This cover closes the air-supply end of a rotary table with two cylinders. Datum: centre of the body's lower edge; Y across, Z up.

- Body end, 65 × 37: bores 18 at Y ±15.25, Z 16; air passages 3 across at Y ±23.5, Z 30. Each bore shares one air line with its nearer passage.
- Four M5 × 16 screws, heads 8.5 across, at Y ±24.5, Z 4.7 and Y ±10.5, Z 31.8. The body's underside is a mounting face, so nothing may pass below Z 0.
- Rubber cord gasket, 1.2 wide and 1.4 high: rings of radius 10.1 round the bores, opening into loops of radius 3.2 round the passages, with ties at Z 7.4 and 24.6.
- Stop bolts, M10 × 1, at Y ±13.75, Z 16, each pushed with 509 N; 17 mm seal washers outside.
- M5 air fittings, from the end or the side.
- Switches of 4 mm slide in at Y ±30.1, Z 10 and 22.
- 1 MPa; 12,000 a year.

Grooves, air ways and pockets on one face suit a die casting, in A380. The sealing face is then machined, and the threads and ports are cut.

The cover is 12 thick, which gives the stop bolts 10 of full thread. Pockets 8 deep keep the walls even. The outside has 1.5° of draft and stands 0.3 inside the body's outline.

The gasket groove is 1.1 deep, so the cord is squeezed by 0.3. Its walls have 9° of draft, so the die's thin rib releases. Inside each loop, an air way 2.4 wide joins the port to a recess 16 across over the bore. Each end port meets a side port inside the cover, and a 2 mm hole leads on from there. The unused port is plugged.

The screws sit in open pockets 5.5 deep. The lower heads clear the mounting face by 0.45, and their holes leave about 1.5 of wall. That is thin, but the screws only pull.

The part in FreeCAD (millimetres):

```python
"""Port cover. x is the brief's Y and y its Z; z runs outward from the face that meets the body."""

import math
import FreeCAD as App
import Part
from FreeCAD import Vector

body_w = 65
body_h = 37
bore_y = 15.25
bore_z = 16
port_y = 23.5
port_z = 30
switch_y = 30.1
switch_zs = (10, 22)
mount_bore = 8.6
lead_in = 0.3  # chamfer on threads
TAP_DRILL = {3: 2.5, 4: 3.3, 5: 4.2, 6: 5.0, 10: mount_bore}
CLEARANCE = {3: 3.4, 4: 4.5, 5: 5.5}
drill_angle = 140
cover_t, cover_inset, cover_r, cover_edge, cover_draft = 12, 0.3, 1.2, 0.7, 1.5
notch_w = 4.3
notch_draft = 1
pocket_w, pocket_depth, pocket_draft, pocket_edge = 9, 5.5, 2, 0.5
cover_screw_d = 5
cover_screw_at = [(side * y, z) for y, z in ((24.5, 4.7), (10.5, 31.8)) for side in (-1, 1)]  # the lower heads stay clear of the mounting face
core_draft = 3
core_depth = 8
port_core_r = 1.1
core_floor_r = 0.5
groove_wall = 1
port_cover_pockets = [(0, bore_z, 16, 13.5), (0, 30.6, 8.5, 7.6), (0, 3.55, 33, 4)]
crescent_r, crescent_angle = 6.1, 55  # a curved pocket beside each stop bolt's thread
air_recess_d, air_recess_depth, air_way_w = 16, 1.7, 2.4
groove_draft, air_draft = 9, 7  # on the cast seal grooves and air ways, whose widths are those at the mouth
port_d, port_depth, port_drill_depth, side_port_depth = 5, 5, 8.4, 6.2  # M5 x 0.8 for push-in fittings to ISO 16030
side_port_x, side_seat_y, side_seat_d = 5.8, 31.9, 8.5
air_hole_d = 2  # the narrowest place of each line
stop_y = 13.75
stop_d = 10
groove_w = 1.85
groove_depth = 1.1
gasket_r, ear_r, tie_z = 10.1, 3.2, 8.6
channel_depth = 2.2
cover_w, cover_h = body_w - 2 * cover_inset, body_h - 2 * cover_inset
bores = [(side * bore_y, bore_z) for side in (-1, 1)]
ports = [(side * port_y, port_z) for side in (-1, 1)]
stops = [(side * stop_y, bore_z) for side in (-1, 1)]
notches = [(side * switch_y, z) for side in (-1, 1) for z in switch_zs]


def drill_point(d, angle=drill_angle):
    return d / 2 / math.tan(math.radians(angle / 2))


def turned(outline):
    """The solid of an outline of (radius, z) about the z axis."""
    points = [Vector(r, 0, z) for r, z in outline]
    face = Part.Face(Part.makePolygon(points + points[:1]))
    return face.revolve(Vector(0, 0, 0), Vector(0, 0, 1), 360)


def tapped_hole(d, thread_depth, depth):
    """A countersunk, tapped blind hole, from z = 0 down."""
    core = TAP_DRILL[d] / 2
    return turned([(0, 0), (d / 2 + lead_in, 0), (d / 2, -lead_in), (d / 2, -thread_depth), (core, -thread_depth),
                   (core, -depth), (0, -depth - drill_point(2 * core))])


def polar(centre, radius, angle, z=0):
    a = math.radians(angle)
    return Vector(centre[0] + radius * math.cos(a), centre[1] + radius * math.sin(a), z)


def plan_wire(arcs, inset, z):
    """A plan of arcs (centre, radius, start, end), joined by tangent lines and moved inward. Hollow arcs run clockwise."""
    pieces = []
    for centre, radius, start, end in arcs:
        r = radius + inset if end < start else radius - inset
        pieces.append([polar(centre, r, a, z) for a in (start, (start + end) / 2, end)])
    edges = []
    for piece, following in zip(pieces, pieces[1:] + pieces[:1]):
        edges.append(Part.Arc(*piece).toShape())
        if piece[2].distanceToPoint(following[0]) > 1e-6:
            edges.append(Part.LineSegment(piece[2], following[0]).toShape())
    return Part.Wire(edges)


def drafted(arcs, z, depth, angle):
    """A plan raised from z, narrower toward the top where the angle is positive."""
    inset = depth * math.tan(math.radians(angle))
    return Part.makeLoft([plan_wire(arcs, 0, z), plan_wire(arcs, inset, z + depth)], True, True)


def fillet_top(shape, z, radius):
    return shape.makeFillet(radius, [e for e in shape.Edges if abs(e.CenterOfMass.z - z) < 1e-4])


def symmetric(half):
    """The whole plan from its right half, listed from the bottom up."""
    return half + [((-c[0], c[1]), r, 180 - end, 180 - start) for c, r, start, end in reversed(half)]


def rounded_rectangle(y, wide, high, r):
    x = wide / 2 - r
    return symmetric([((x, y - high / 2 + r), r, -90, 0), ((x, y + high / 2 - r), r, 0, 90)])


def stroke(a, b, width):
    """A round-ended band between two points."""
    way = math.degrees(math.atan2(b[1] - a[1], b[0] - a[0]))
    return [(b, width / 2, way - 90, way + 90), (a, width / 2, way + 90, way + 270)]


def open_slot(at, way, width):
    """A round-ended slot that runs from a point out through the edge."""
    return stroke(at, (at[0] + 2 * width * way[0], at[1] + 2 * width * way[1]), width)


def notch_slots(width):
    return [open_slot(at, (math.copysign(1, at[0]), 0), width) for at in notches]


def screw_slots(width):
    return [open_slot(at, (0, math.copysign(1, at[1] - bore_z)), width) for at in cover_screw_at]


def screw_pocket_block():
    """A block round the cover with the four screw pockets, their rims blended into the outer face."""
    block = Part.makeBox(2 * body_w, 3 * body_h, cover_t, Vector(-body_w, -body_h, 0))
    block = block.cut([drafted(slot, cover_t - pocket_depth, pocket_depth, -pocket_draft) for slot in screw_slots(pocket_w)])
    top = max(block.Faces, key=lambda face: face.CenterOfMass.z)
    rims = [wire for wire in top.Wires if not wire.isSame(top.OuterWire)]
    return block.makeFillet(pocket_edge, [edge for rim in rims for edge in rim.Edges])


def cover_blank():
    """The drafted outside, with four switch notches and four open screw pockets."""
    cover = drafted(rounded_rectangle(body_h / 2, cover_w, cover_h, cover_r), 0, cover_t, cover_draft)
    cover = cover.cut([drafted(slot, 0, cover_t, -notch_draft) for slot in notch_slots(notch_w)])
    cover = fillet_top(cover, cover_t, cover_edge)
    return cover.common(screw_pocket_block())


def lightening(plan, floor_z, depth):
    """Drafted pockets that keep a die casting's walls even."""
    return fillet_top(drafted(plan, floor_z, depth, core_draft), floor_z + depth, core_floor_r)


def port_cover_pocket_plans():
    """The middle and lower pockets follow the gasket's rings."""
    r = port_core_r
    ring = gasket_r + groove_w / 2 + groove_wall
    reach = ring + r  # from a bore to the centre of a corner that touches its ring
    middle, upper, lower = port_cover_pockets

    _, z, _, high = middle
    dz = high / 2 - r
    x = bore_y - math.sqrt(reach**2 - dz**2)
    a = math.degrees(math.asin(dz / reach))
    middle_plan = symmetric([((x, z - dz), r, -90, a), (bores[1], ring, 180 + a, 180 - a), ((x, z + dz), r, -a, 90)])

    _, z, wide, high = upper
    upper_plan = rounded_rectangle(z, wide, high, r)

    _, z, wide, high = lower
    bottom, top = z - high / 2 + r, z + high / 2 - r
    outer_x = wide / 2 - r
    outer_z = bore_z - math.sqrt(reach**2 - (bore_y - outer_x)**2)
    inner_x = bore_y - math.sqrt(reach**2 - (bore_z - top)**2)
    outer_a = math.degrees(math.atan2(bore_z - outer_z, bore_y - outer_x))
    inner_a = math.degrees(math.atan2(bore_z - top, bore_y - inner_x))
    lower_plan = symmetric([((outer_x, bottom), r, -90, 0), ((outer_x, outer_z), r, 0, outer_a),
                            (bores[1], ring, 180 + outer_a, 180 + inner_a), ((inner_x, top), r, inner_a, 90)])
    return [middle_plan, upper_plan, lower_plan]


def gasket_rib(width, depth, angle):
    """A ring round each bore with an open ear that joins it to its passage, and two ties. Narrower toward the groove's floor."""
    inset = depth * math.tan(math.radians(angle))
    ties = []
    for z in (bore_z - tie_z, bore_z + tie_z):
        section = [Vector(-bore_y, z - width / 2, 0), Vector(-bore_y, z + width / 2, 0),
                   Vector(-bore_y, z + width / 2 - inset, depth), Vector(-bore_y, z - width / 2 + inset, depth)]
        ties.append(Part.Face(Part.makePolygon(section + section[:1])).extrude(Vector(2 * bore_y, 0, 0)))
    outsides, insides = [], []
    for bore, port in zip(bores, ports):
        at = Vector(bore[0], bore[1], 0)
        outer, inner = gasket_r + width / 2, gasket_r - width / 2
        outsides += [drafted(stroke(bore, port, 2 * ear_r + width), 0, depth, angle),
                     Part.makeCone(outer, outer - inset, depth, at)]
        insides += [Part.makeCone(inner, inner + inset, depth, at),
                    drafted(stroke(bore, port, 2 * ear_r - width), 0, depth, -angle)]
    rib = ties[0].fuse(ties[1:] + outsides).removeSplitter()
    for inside in insides:
        rib = rib.cut(inside)
    return rib.removeSplitter()


def air_recess():
    """A shallow round recess, drafted, with a rounded floor."""
    r = air_recess_d / 2
    floor_r = r - air_recess_depth * math.tan(math.radians(air_draft))
    core = Part.makeCone(r, floor_r, air_recess_depth, Vector(bores[1][0], bores[1][1], 0))
    return fillet_top(core, air_recess_depth, core_floor_r)


def air_way():
    """A shallow air way from bore to port, drafted, with a rounded floor."""
    core = drafted(stroke(bores[1], ports[1], air_way_w), 0, channel_depth, air_draft)
    return fillet_top(core, channel_depth, core_floor_r)


def crescent_plan():
    r, a = air_way_w / 2, crescent_angle
    first, last = polar(bores[1], crescent_r, -a), polar(bores[1], crescent_r, a)
    return [(bores[1], crescent_r + r, -a, a), ((last.x, last.y), r, a, a + 180),
            (bores[1], crescent_r - r, a, -a), ((first.x, first.y), r, 180 - a, 360 - a)]


def port_cover_cores():
    """Gasket groove, both air ways with their crescents, and the lightening pockets, in the inner face."""
    cores = [gasket_rib(groove_w, groove_depth, groove_draft)]
    for core in (air_recess(), air_way(), lightening(crescent_plan(), groove_depth, core_depth - groove_depth)):
        cores += [core, core.mirror(Vector(0, 0, 0), Vector(1, 0, 0))]
    cores += [lightening(plan, 0, core_depth) for plan in port_cover_pocket_plans()]
    return cores


def port_cover_casting():
    cover = cover_blank()
    for core in port_cover_cores():
        cover = cover.cut(core)
    return cover.removeSplitter()


cover = port_cover_casting()
for y, z in cover_screw_at:
    cover = cover.cut(Part.makeCylinder(CLEARANCE[cover_screw_d] / 2, cover_t, Vector(y, z, 0)))
stop = turned([(0, 0), (stop_d / 2, 0), (stop_d / 2, cover_t - lead_in), (stop_d / 2 + lead_in, cover_t), (0, cover_t)])
for y, z in stops:
    cover = cover.cut(stop.translated(Vector(y, z, 0)))
# each line: an end port, a small hole to the inner face, and a side port that meets them
end_port = tapped_hole(port_d, port_depth, port_drill_depth)
for y, z in ports:
    cover = cover.cut(Part.makeCylinder(air_hole_d / 2, cover_t, Vector(y, z, 0)))
    cover = cover.cut(end_port.translated(Vector(y, z, cover_t)))
side_port = tapped_hole(port_d, side_port_depth, side_seat_y - port_y)
for side in (-1, 1):
    at = Vector(side * side_seat_y, port_z, side_port_x)
    cover = cover.cut(Part.makeCylinder(side_seat_d / 2, 1, at, Vector(side, 0, 0)))
    place = App.Placement(at, App.Rotation(Vector(0, 1, 0), side * 90))
    cover = cover.cut(side_port.transformed(place.toMatrix()))

result = cover.removeSplitter()
Part.show(result)
```
